- 27,000 a year: hinge pins for a steel link track, two to each hinge, put in from opposite sides.
- Distances run inward from the link's side face. The holes are reamed to 6.1.
- 0 to 17: outer knuckle of one link, in which the pin must hold fast.
- 17.4 to 49.1: knuckle of the next link, which turns on the pin.
- 49.5 to 67: inner knuckle of the first link.
- From 67 on: a window for the sprocket's teeth, which must stay clear.
- 20 mm is free beside the link while the track is on the machine. The track opens at one hinge, which has removable pins of its own, and is taken off before the pins described here are put in or drawn.
- The links are of tempered alloy steel and can be ordered softer than the pin.
- Pull: an estimated 4.1 kN across the hinge.
- Grit and water. A worn pin has to come out again on site.

Such numbers suit cold heading from wire. 23MnB4 heads well and hardens afterwards, here to 43 HRC, and is then blackened.

The shank is 5.9, so the next link turns freely in its 6.1 hole. Each pin is cut at two planes, so four share the pull: 4,100 / (4 x 27.3 mm²) = 38 MPa. Wear decides here, not strength.

A knurl 14 long, with a mean diameter of 6.18, bites into the softer outer knuckle and holds the pin. It ends before the turning knuckle.

At 64 long the pin fills most of the inner knuckle and stops 3 short of the window. A 7 mm neck, wider than the hole, sets its depth. The neck holds the 10 mm head 1.5 off the link, which leaves room for a puller's claw.

The part in OpenSCAD (millimetres):

```openscad
// Track pin. Harder than the link, so that its knurl bites into the outer knuckle;
// the long knuckle of the next link turns on the shank.

$fn = 96;

PIN_D = 5.9;
PIN_L = 64;
PIN_KNURL_D = 6.18;
PIN_KNURL_L = 14;
// a puller's claw goes round the neck
PIN_HEAD_D = 10;
PIN_HEAD_H = 2;
PIN_NECK_D = 7;
PIN_NECK_H = 1.5;
LEAD_IN = 0.5;

module plain_pin() {
    top = PIN_NECK_H + PIN_HEAD_H;
    rotate_extrude()
        polygon([
            [0, -PIN_L],
            [PIN_D / 2 - LEAD_IN, -PIN_L],
            [PIN_D / 2, -PIN_L + LEAD_IN],
            [PIN_D / 2, 0],
            [PIN_NECK_D / 2, 0],
            [PIN_NECK_D / 2, PIN_NECK_H],
            [PIN_HEAD_D / 2, PIN_NECK_H],
            [PIN_HEAD_D / 2, top - LEAD_IN],
            [PIN_HEAD_D / 2 - LEAD_IN, top],
            [0, top]
        ]);
}

union() {
    plain_pin();
    translate([0, 0, -PIN_KNURL_L])
        cylinder(d = PIN_KNURL_D, h = PIN_KNURL_L);
}
```
